Pure water runs from a distribution block down to the valve that rinses an acid line. This tube joins the two. All places are from the point where its upper end seats, x to the right, on one upright plane.
- Upper fitting looks straight down at x = 0. Lower fitting looks straight up; there the tube seats at x = 72, 420 below.
- Both are compression fittings for 12.7 mm tube and take in 15 mm of straight, round end.
- A clip holds the tube upright at x = 72, 245 below.
- Other tubes run upright at x = -120 and x = 160.
- Water at 2 to 4 bar, 5 to 40 °C, for chip making, so nothing may leach out. Acid fumes outside.
- It should go in after both fittings are fixed.
- 60 a year.

The water's purity and the fumes outside both suit PFA, so I take 12.7 x 1.6 tube and bend it warm over a former. At 4 bar the wall carries 0.4 x 4.75 / 1.6 = 1.2 MPa.

The ends are parallel but 72 mm apart. Two right-angle bends won't fit: at a radius of 38 mm, three times the diameter, they need 76 mm between the legs. A tighter radius risks flattening the tube. So it runs down 65 mm, slants across at about 46°, and drops straight again from 135 below the start.

Each bend uses 16 mm of the straight on either side. That leaves 34 mm between the upper fitting's mouth and the first bend, so the gripped end stays round. The lower leg is straight for 269 mm and passes through the clip.

The whole tube is about 447 mm long and slender enough to be sprung into the two fixed fittings.

CAD program (CadQuery, mm):

```python
"""Rinse tube."""

import cadquery as cq

PIPE_Y = 410
NOTCH_X = 258
COUPLER_Z = 890
SMALL_LENGTH = 60
HALF_D, HALF_WALL, HALF_BEND = 12.7, 1.6, 38
HALF_RISE, HALF_GRIP, HALF_GAP = 30, 15, 50
MANIFOLD_SIDE = 60
RINSE_X = -NOTCH_X
BLOCK = 50
CHECK_L = 80
VALVE_REACH, BLOCK_REACH = SMALL_LENGTH / 2 + HALF_RISE, BLOCK / 2 + HALF_RISE  # middle to the fitting's mouth
MANIFOLD_TOP = COUPLER_Z + MANIFOLD_SIDE / 2
FEED_VALVE_Z = MANIFOLD_TOP + CHECK_L + HALF_GAP + VALVE_REACH
WATER_BLOCK = (-330, 1615)
VALVE_END, BLOCK_END = VALVE_REACH - HALF_GRIP, BLOCK_REACH - HALF_GRIP  # middle to the tube's end


def route(start, *moves):
    """Corners of a tube; each move names the coordinates that change."""
    points = [start]
    for move in moves:
        points.append(tuple(move.get(axis, old) for axis, old in zip("xyz", points[-1])))
    return points


run = route((WATER_BLOCK[0], PIPE_Y, WATER_BLOCK[1] - BLOCK_END), dict(z=1510), dict(x=RINSE_X, z=1440), dict(z=FEED_VALVE_Z + VALVE_END))
points = [cq.Vector(*p) - cq.Vector(*run[0]) for p in run]

path = cq.Wire.makePolygon(points).fillet(HALF_BEND)
tube = (
    cq.Workplane("XY")
    .circle(HALF_D / 2)
    .circle(HALF_D / 2 - HALF_WALL)
    .sweep(path)
)

result = tube
```
